A child will hold the toy's legs or head while its motor runs. The gearbox must then slip, and this hub is the half of the clutch that is fixed to the crankshaft.

Heights are from the upper face of the shaft's flange, which is 6.4 mm across. Above the flange the shaft has a knurled seat, 4.5 mm across and 1.8 mm long, then narrows to 4 mm. An acetal output gear turns loosely on the 4 mm part. Its flat underside lies at 2.3 mm and can be given pockets to match your hub, out to 7 mm from the axis and up to 1 mm deep. A spring presses the gear down with 16 N. A wheel lies 0.8 mm above it, or 0.4 mm when the end play of wheel and shaft is taken up. The wheel gives way upward, so the gear can always rise by 0.8 mm. A neighbouring pinion comes within 7.8 mm of the axis.

The clutch must slip between 0.10 and 0.15 N m, in both directions, and catch again by itself. It runs in grease inside a closed case. Quantity: 200,000 a year.

Slipping both ways and catching again calls for symmetrical ramps. Six teeth stand on the upper face, 4.8 mm from the axis, with flanks of 45 degrees. Each flank runs parallel to its tooth's middle line, so as the gear turns it bears at the outer end, about 6 mm from the axis. With an assumed friction of 0.15 for greased acetal, the torque at slip is 16 N × 6 mm × 1.15 / 0.85 = 130 N mm. Friction of 0.10 gives 117 and 0.20 gives 144, so slip begins within the limits over that range. Above 0.22, as when the teeth run dry, it would pass 150.

The teeth are 0.55 mm high, within the gear's least lift of 0.8 mm. At worst the gear meets the wheel after 0.4 mm and pushes it up by the last 0.15 mm, rubbing on it as the clutch slips. At the root they measure 3 mm radially and 2.2 mm across.

The hub is acetal, which slides well in grease, and is moulded, as six ramps would be slow to cut in such numbers. The mould parts at the face with the ramps.

The disc fills the 2.3 mm between flange and gear. At 13 mm across it carries the teeth in full and clears the pinion by more than 1 mm. The bore is 4.42 mm, a press of 0.08 mm on the knurl, with a lead-in at the flange end. The flange sets its height.

The part in CadQuery (millimetres):

```python
"""Clutch hub. It slips over the shaft, and is pressed on the thicker knurl as far as the flange, whose upper face lies at z = -6.7."""

import math
import cadquery as cq

DRAFT = 1
PRESS = 0.04
OUTPUT_LEVELS, CLUTCH_T, CLUTCH_R, CLUTCH_TEETH, CLUTCH_RISE = (-4.4, -1.4), 2.3, 6.5, 6, 0.55
CLUTCH_SEAT_D = 4.5


def slope(degrees):
    return math.tan(math.radians(degrees))


CLUTCH_FOOT = OUTPUT_LEVELS[0] - CLUTCH_T


def clutch_teeth():
    """Ramps of 45 degrees; against the spring, in grease, they slip at about 0.13 N m."""
    return (
        cq.Workplane("XY", origin=(0, 0, OUTPUT_LEVELS[0]))
        .polarArray(CLUTCH_R - 1.7, 0, 360, CLUTCH_TEETH)
        .rect(3, 2.2)
        .extrude(CLUTCH_RISE, taper=45)
    )


top, bore = OUTPUT_LEVELS[0], CLUTCH_SEAT_D / 2 - PRESS
lead_in = 0.3
hub = (
    cq.Workplane("XZ")
    .polyline([
        (bore + lead_in, CLUTCH_FOOT),
        (CLUTCH_R, CLUTCH_FOOT),
        (CLUTCH_R + CLUTCH_T * slope(DRAFT), top),
        (bore, top),
        (bore, CLUTCH_FOOT + lead_in),
    ])
    .close()
    .revolve(360, (0, 0), (0, 1))
    .union(clutch_teeth())
)

result = hub
```
